Between the front wall of a portable instrument and its touch screen there is a 1 mm gap, which must be closed against dust and splashes from −10 to +50 °C without pressing on the touch panel's active area. With x and z from the instrument's datum, the window is 114 × 86 mm and centred at (−22, 72.3), and the active area of 113 × 85 mm has the same centre. Ribs on the wall limit the room to x −87.8 to 39.2 and z 23.2 to 123.7; 4,000 pieces a year are needed.

Soft foam fills an uneven gap with little force on the glass. At 1.5 mm thick it is squeezed by a third in the 1 mm gap, which takes up the tolerances of wall and screen.

The hole is 116 × 88 mm. Its edge therefore lies 1.5 mm outside the active area, so the foam can't cause false touches, and 1 mm behind the window's edge, where it is out of sight from straight ahead.

The outside is 122.2 × 96 mm. On the right this leaves 0.1 mm to the rib, which sets the width. The strips are then 3.1 mm wide at the sides and 4 mm at top and bottom, enough to handle and stick down without tearing. The piece has one thickness and plain outlines, so a steel-rule die cuts it from sheet.

The model, in FreeCAD:

```python
"""Screen gasket, drawn flat: x is the instrument's x, y is the instrument's z, and z is the thickness, toward the front wall."""

import FreeCAD as App
import Part
from FreeCAD import Vector

WINDOW_AT = (-22, 72.3)
GASKET, GASKET_HOLE = (122.2, 96, 1.5), (116, 88)  # it presses 1.5 outside the touch panel's active area


def rounded_plate(length, width, radius):
    """A plate of the gasket's thickness, centred on the window, with its upright edges rounded."""
    corner = Vector(WINDOW_AT[0] - length / 2, WINDOW_AT[1] - width / 2, 0)
    plate = Part.makeBox(length, width, GASKET[2], corner)
    upright = [e for e in plate.Edges if abs(e.tangentAt(e.FirstParameter).z) > 0.99]
    return plate.makeFillet(radius, upright)


outer = rounded_plate(GASKET[0], GASKET[1], 1)
hole = rounded_plate(GASKET_HOLE[0], GASKET_HOLE[1], 0.5)

result = outer.cut(hole)
Part.show(result)
```
